Finger and thumb set a caliper's opening by turning this piece along a fixed screw.

- Screw: M3.5 × 0.6, ISO coarse.
- One side pushes a sleeve, 6 mm outside and 3.7 mm inside, with up to 14 N, or 340 N when forced by hand. The other side runs against a stop 5.8 mm in diameter.
- With the tips shut there is 23.7 mm of screw between sleeve and stop. At least 17 mm of that must remain as travel.
- It must turn easily with oily fingers, and spin freely when the load is taken off.
- The screw's axis is 3.5 mm below the legs. The nearest leg edge comes within about 4.5 mm of the sleeve's end, so the rim may stand higher than the legs' underside.
- Quantity: 6,000 a year.

At 14 N the thread and the sleeve's face need about 14 × 0.73 = 10 N·mm, with friction of 0.15. On a 12.5 mm wheel that is 10 / 6.25 = 1.6 N at the rim, light enough for one finger and thumb.

The nut is 5.2 mm thick. That gives nearly nine turns of thread, which keep it square on the screw, and leaves 18.5 mm of travel. With half the thread's length as metal, 340 N shears it with only 340 / (π × 2.9 × 2.6) = 14 MPa. A diamond knurl, 0.25 mm deep with 32 teeth each way, grips oily skin. Chamfers of 0.8 mm on both sides end the knurl cleanly and take off the sharp corners.

It is turned, knurled and tapped from free-cutting steel bar, then blackened and oiled. The body is solid, without slits, so it spins freely when unloaded.

The part in CadQuery (millimetres):

```python
"""Adjusting nut."""

import cadquery as cq

THREAD_D = 3.5
NUT_D, NUT_L, NUT_CHAMFER = 12.5, 5.2, 0.8
KNURL_TEETH, KNURL_ANGLE, KNURL_DEPTH = 32, 30, 0.25

nut = (
    cq.Workplane("XY")
    .circle(NUT_D / 2)
    .extrude(NUT_L)
    .edges("%CIRCLE")
    .chamfer(NUT_CHAMFER)
)

for hand in (1, -1):  # diamond knurl
    groove = (
        cq.Workplane("XY")
        .box(2 * KNURL_DEPTH, 2 * KNURL_DEPTH, 1.5 * NUT_L, centered=(False, False, True))
        .rotate((0, 0, 0), (0, 0, 1), -45)
        .rotate((0, 0, 0), (1, 0, 0), hand * KNURL_ANGLE)
        .val()
    )
    grooves = (
        cq.Workplane("XY", origin=(0, 0, NUT_L / 2))
        .polarArray(NUT_D / 2 - KNURL_DEPTH, 0, 360, KNURL_TEETH)
        .eachpoint(lambda loc: groove.moved(loc), useLocalCoordinates=False)
    )
    nut = nut.cut(grooves)

result = nut.faces(">Z").workplane(origin=(0, 0, NUT_L)).hole(THREAD_D)
```
